Between a robot's forearm and its wrist sits a reducer that rolls the wrist. Design the housing that joins the reducer's fixed output to the forearm. The datum is the forearm's end face.

- Forearm: 124 mm across, with a centring recess 86 mm wide and 4.5 mm deep. Eight M6 screws come through from behind at (±29, ±44) and (±44, ±29).
- Reducer: output disc 100 mm across, its face 139 mm ahead. Twelve M6 threads on a 68 mm circle, screwed in from the forearm's side.
- Its case, 113 mm across, turns round the disc and reaches forward from 142 mm. Its own screw heads start at 169 mm, on a 125 mm circle.
- Drive shafts, 30 mm across, pass through the middle.
- A 6 mm gauge pin hole is wanted on the side, 133 mm ahead, at x = 0 toward +y.

Load: 216 N m of torque and about 330 N m of bending. Keep it light; it hangs far out. Ten a year.

Forearm and reducer are both centred on one axis, so the piece is turned from 6061 bar, which keeps the two centring fits true to each other. Aluminium saves two thirds of steel's weight, and 330 N m makes only about 2 MPa in the tube.

Outside it is 124 mm, flush with the forearm. The rear spigot is 4 mm long, half a millimetre short of the recess, so the faces meet first. The main bore is 80 mm: the twelve screw heads on the 68 mm circle just pass, with 1 mm to spare. The 22 mm wall that remains holds the eight M6 threads, 18 mm deep.

A 12 mm floor takes the reducer, with a 100 mm recess to centre it and a 44 mm hole for the shafts. Ahead of the floor a thin skirt, 115 mm inside, covers the turning case with 1 mm of air. It ends at 168 mm, 1 mm before the case's screw heads. The gauge hole is reamed into the floor's rim, where the metal is thickest.

The model, in CadQuery:

```python
"""Wrist body. z leads forward from the spigot's rear end; the forearm's end face, the datum, is at z = 4."""

import math
import cadquery as cq

LEAD_IN = 0.5


def corners(a, b, x=0, y=0):
    return [(x + i * a, y + j * b) for i, j in ((1, 1), (-1, 1), (-1, -1), (1, -1))]


def slope(angle):
    return math.tan(math.radians(angle))


WRIST_GAUGE_PIN = 6
WRIST_SCREWS = corners(29, 44) + corners(44, 29)
WRIST_SPIGOT = 86
WRIST_D = 124

SPIGOT_LENGTH, BODY_WALL = 4, 12
BODY_FLOOR = 143
BODY_LENGTH = 172

# Turned body, with a lead-in chamfer on every outer corner
spigot_r = (WRIST_SPIGOT - 0.04) / 2
body_r = WRIST_D / 2
rear_r, floor_r, output_r, pilot_r = 40, 22, 50, 57.5
wall_z = BODY_FLOOR - BODY_WALL
seat_z = BODY_FLOOR + 2

outside = [
    (spigot_r - LEAD_IN, 0),
    (spigot_r, LEAD_IN),
    (spigot_r, SPIGOT_LENGTH),
    (body_r - LEAD_IN, SPIGOT_LENGTH),
    (body_r, SPIGOT_LENGTH + LEAD_IN),
    (body_r, BODY_LENGTH - LEAD_IN),
    (body_r - LEAD_IN, BODY_LENGTH),
]
inside = [
    (rear_r + LEAD_IN, 0),
    (rear_r, LEAD_IN),
    (rear_r, wall_z),
    (floor_r + LEAD_IN, wall_z),
    (floor_r, wall_z + LEAD_IN),
    (floor_r, BODY_FLOOR - LEAD_IN),
    (floor_r + LEAD_IN, BODY_FLOOR),
    (output_r, BODY_FLOOR),
    (output_r, seat_z - LEAD_IN),
    (output_r + LEAD_IN, seat_z),
    (pilot_r, seat_z),
    (pilot_r, BODY_LENGTH - LEAD_IN),
    (pilot_r + LEAD_IN, BODY_LENGTH),
]
body = (
    cq.Workplane("XZ")
    .polyline(outside + inside[::-1])
    .close()
    .revolve(360, (0, 0, 0), (0, 1, 0))
)

# Extension screws: M6, 18 deep, with the drill's point below the thread
tapped_hole = (
    cq.Workplane("XZ")
    .polyline([(0, 0), (3, 0), (3, 18), (2.5, 18), (2.5, 20), (0, 20 + 2.5 / slope(70))])
    .close()
    .revolve(360, (0, 0, 0), (0, 1, 0))
    .val()
)
extension_screws = (
    cq.Workplane("XY", origin=(0, 0, SPIGOT_LENGTH))
    .pushPoints(WRIST_SCREWS)
    .eachpoint(lambda loc: tapped_hole.moved(loc), True)
)

# A4 screws
a4_screws = (
    cq.Workplane("XY", origin=(0, 0, BODY_FLOOR))
    .polarArray(68 / 2, 15, 360, 12)
    .circle(6.6 / 2)
    .extrude(-(BODY_WALL + 1))
)

# A4 gauge pin
a4_gauge_pin = (
    cq.Workplane("XZ", origin=(0, WRIST_D / 2, BODY_FLOOR - BODY_WALL / 2))
    .circle(WRIST_GAUGE_PIN / 2)
    .extrude(9)
)

result = body.cut(extension_screws).cut(a4_screws).cut(a4_gauge_pin)
```
